A monitor hangs from the ceiling of a glazed kiosk chamber, in full view. This piece joins the ceiling flange, whose underside is 1,864.5 mm above the floor, to the level tab of the monitor's bracket at 1,775 mm. The flange is held by two M5 screws, 32 mm either side of the post's axis, with heads 9.5 mm across that are driven from below. Monitor and bracket weigh under 2.5 kg, but staff may catch the screen's lower edge, 1,555 mm above the floor, with 200 N. The chamber is warm and steamy. We need 300 a year.

The knock rules, not the weight: 200 N acts 310 mm below the flange and bends the post's top by 62 N m.

Stainless tube 40 mm across with a 2 mm wall has a section modulus of 2,160 mm³, so the stress is 29 MPa against a yield point of about 205. The diameter is limited by the flange's screws. Their heads begin 27 mm from the axis, and a 20 mm radius leaves 7 mm for the weld bead and the key.

The tube is bought brushed, as steam would get under paint at the welds. It is sawn square to 89.5 mm, and flange and tab are welded to its plain ends.

The part in OpenSCAD (millimetres):

```openscad
// Screen post.

$fn = 96;

FLOOR = 80;
ROOF = 1900;
SKIN = 1.5;
CEILING_T = 1;
TUBE_H = 30;
TUBE_T = 2;
POST_Z = [FLOOR + SKIN + TUBE_H, ROOF - SKIN - TUBE_H];
BRACKET_T = 3;
SCREEN_POST = [-198, 360, 1775];
POST_D = 40;

module disc(d, z, bore) {
    translate([0, 0, min(z)])
        linear_extrude(height = abs(z[1] - z[0]))
            difference() {
                circle(d = d);
                circle(d = bore);
            }
}

disc(POST_D, [SCREEN_POST[2], POST_Z[1] - CEILING_T - BRACKET_T], POST_D - 2 * TUBE_T);
```
